This is the post that holds a patrol robot's navigation lidar above its electronics. Heights count from the post's lower end.

- Below: a steel foot plate 4.76 mm thick, 106 x 196 mm, to which the post is joined for good.
- Above: a round steel plate, 126 mm across and 4.76 mm thick, whose underside lies at 262.7 mm.
- The lidar is held by four M4 screws driven from under that plate, on an 84 mm circle, straight ahead, behind and to both sides. A key must reach them.
- Its cable drops through the middle of the upper plate and leaves toward the front at 50 mm, through a rubber grommet made for a 20 mm hole.
- Lidar and plate weigh 1.5 kg, centred less than 50 mm above the post. At 3 g the post may tilt them by no more than 0.1 degrees.
- Closed, dry bay. 100 a year.

A hollow section suits this, since the cable runs down inside it. I take square steel tube, 50.8 mm with a 2 mm wall, because the grommet needs a flat face; a round tube would leave it gaping. Steel also lets both plates be fillet welded on.

The lidar's screws sit 42 mm from the axis and the tube's faces at 25.4 mm, which leaves about 13 mm beside each screw head for the key. A much larger tube would block them.

Strength is no issue: 45 N acting 50 mm above the top tilts the post by about 0.004 degrees, far below the 0.1 allowed. The size follows from weldability, the grommet and the cable.

The tube is sawn square to 262.7 mm, since its length sets the lidar's height, and one 20 mm hole is drilled in the front wall at 50 mm. It is powder coated after welding.

The model, in CadQuery:

```python
"""Lidar tube."""

import cadquery as cq

LIDAR_H = 78
LIDAR_TOP = 558
PLATE_T = 4.76
TUB_Z = (66, 203)
DECK_Z = TUB_Z[1] + PLATE_T
TUBE, TUBE_WALL, TUBE_R = 50.8, 2, 4

TUBE_Z = DECK_Z + PLATE_T
LIDAR_TUBE_L = LIDAR_TOP - LIDAR_H - PLATE_T - TUBE_Z
TUBE_PORTS = {"mast": (50, 485), "lidar": (50,)}  # cable holes in the front wall, above the tube's foot
TUBE_PORT_D = 20
length = LIDAR_TUBE_L
ports = TUBE_PORTS["lidar"]

bore = (
    cq.Workplane("XY")
    .rect(TUBE - 2 * TUBE_WALL, TUBE - 2 * TUBE_WALL)
    .extrude(length)
    .edges("|Z")
    .fillet(TUBE_R - TUBE_WALL)
)
port_holes = (
    cq.Workplane("YZ")
    .pushPoints([(0, z) for z in ports])
    .circle(TUBE_PORT_D / 2)
    .extrude(-TUBE)
)
tube = (
    cq.Workplane("XY")
    .rect(TUBE, TUBE)
    .extrude(length)
    .edges("|Z")
    .fillet(TUBE_R)
    .cut(bore)
    .cut(port_holes)
)

result = tube
```
